- Joins a robot's forearm to the reducer that rolls its wrist.
- Datum: the forearm's front face, z = 0, 166 mm across. It has a 130 H7 seat 6 deep, twenty M6 threads on a 150 circle and a 6 mm pin at radius 75, standing 6 proud.
- Reducer: its 134 mm flange must sit at z = 73. Behind the flange its case is 108 mm across and 42 long. It has sixteen M5 screws on 122 and a hole for a 6 mm pin at radius 61, which sets its angle. Both pins lie toward +x, each midway between two screws.
- A rotating shaft coupling, 48 mm across, reaches to z = 13 inside.
- Loads: 1,100 N m of tilting and 433 N m of torque.
- The arm enters hatches here: stay within 240 mm across.
- Dust and hosing. Yearly need 1,000.

This is a short flanged tube with fits at both ends. At 1,000 a year a gravity die pays for itself, and A356 keeps weight off the arm. Lathe work in two chuckings finishes the 130 mm spigot and the 108 mm seat.

The reducer's flange sets the body's outside at 134 mm. Its 13 mm wall round the seat leaves 3.5 mm outside the M5 threads. Tilting by 1,100 N m gives only 1,100,000 / 136,500 = 8 MPa there, so the threads decide the wall, not strength.

Behind the seat the bore narrows to 100 mm, still well clear of the coupling. The rear flange is 166 mm across, to match the forearm, and 13 mm thick. Its most loaded M6 sees 4 × 1,100 / (20 × 0.15) = 1.5 kN. A reamed hole at each end takes a pin that fixes the angle.

Neither end has an O-ring or a gasket, and hosing would creep in between bare faces. So both end faces are degreased and coated with anaerobic flange sealant, of a grade that cures on aluminium, before they are bolted up. The coat runs right round every screw hole, because water can also come in along the screws. The faces still meet metal to metal, so the reducer stays at z = 73. Whenever a joint is opened, the old sealant is cleaned off and a new coat put on.

The part in FreeCAD (millimetres):

```python
"""Extension."""

import math
import FreeCAD as App
import Part
from FreeCAD import Vector

SLIDE = 0.04
PRESSED = 0.02  # a seat under the ring or key that it holds
PITCH = {5: 0.8}
CLEARANCE = {6: 6.6}
SMALL_DOWEL_D = 6
SHORT_DOWEL_L = 12
ROLL_PCD, ROLL_COUNT, ROLL_SCREW, ROLL_BODY, ROLL_DEPTH = 122, 16, 5, 108, 42  # A4
FLARE_R = 83
ARM_END = 635
SPIGOT_D = 130
A4_SEAT, EXTENSION_R, EXTENSION_FLANGE, EXTENSION_PCD, EXTENSION_BORE = 708, 67, 13, 150, 100


def polar(r, degrees):
    return r * math.cos(math.radians(degrees)), r * math.sin(math.radians(degrees))


def ring(pcd, count):
    """A bolt circle; it straddles the x axis."""
    return [polar(pcd / 2, 180 / count + 360 * k / count) for k in range(count)]


def turned(profile):
    """A solid of revolution about z, from (diameter, z) corners."""
    points = [Vector(d / 2, 0, z) for d, z in profile]
    face = Part.Face(Part.makePolygon(points + points[:1]))
    return face.revolve(Vector(0, 0, 0), Vector(0, 0, 1), 360)


def drill(d, bottom, top, spots):
    return [Part.makeCylinder(d / 2, top - bottom, Vector(x, y, bottom)) for x, y in spots]


EXTENSION_L = A4_SEAT - ARM_END
EXTENSION_OUTSIDE = [
    (SPIGOT_D - SLIDE - 1, -5),
    (SPIGOT_D - SLIDE, -4.5),
    (SPIGOT_D - SLIDE, 0),
    (2 * FLARE_R - 1, 0),
    (2 * FLARE_R, 0.5),
    (2 * FLARE_R, EXTENSION_FLANGE - 1),
    (2 * FLARE_R - 2, EXTENSION_FLANGE),
    (2 * EXTENSION_R + 4, EXTENSION_FLANGE),
    (2 * EXTENSION_R + 2, EXTENSION_FLANGE + 1),
    (2 * EXTENSION_R, EXTENSION_L - 0.5),
    (2 * EXTENSION_R - 1, EXTENSION_L),
]
EXTENSION_INSIDE = [
    (ROLL_BODY + 2, EXTENSION_L),
    (ROLL_BODY, EXTENSION_L - 2),
    (ROLL_BODY, EXTENSION_L - ROLL_DEPTH - 2),
    (EXTENSION_BORE, EXTENSION_L - ROLL_DEPTH - 2),
    (EXTENSION_BORE, -5),
]

# both end faces stay unpainted, and are coated with anaerobic flange sealant at assembly
# flange screws
holes = drill(CLEARANCE[6], -1, EXTENSION_FLANGE + 1, ring(EXTENSION_PCD, 20))

# reducer screws
reducer_screws = ring(ROLL_PCD, ROLL_COUNT)
thread_end = EXTENSION_L - 15
holes += [
    thread.fuse(core)
    for thread, core in zip(
        drill(ROLL_SCREW, thread_end, EXTENSION_L + 1, reducer_screws),
        drill(ROLL_SCREW - PITCH[ROLL_SCREW], thread_end - 2 * PITCH[ROLL_SCREW], thread_end + 1, reducer_screws),
    )
]

# each dowel clocks a flange; it lies between two screws of the bolt circle
# flange dowel
holes += drill(SMALL_DOWEL_D, -1, SHORT_DOWEL_L / 2 + 1, [(EXTENSION_PCD / 2, 0)])

# reducer dowel
holes += drill(SMALL_DOWEL_D - PRESSED, EXTENSION_L - SHORT_DOWEL_L / 2 - 0.5, EXTENSION_L + 1, [(ROLL_PCD / 2, 0)])

extension = turned(EXTENSION_OUTSIDE + EXTENSION_INSIDE).cut(Part.makeCompound(holes))

result = extension
Part.show(result)
```
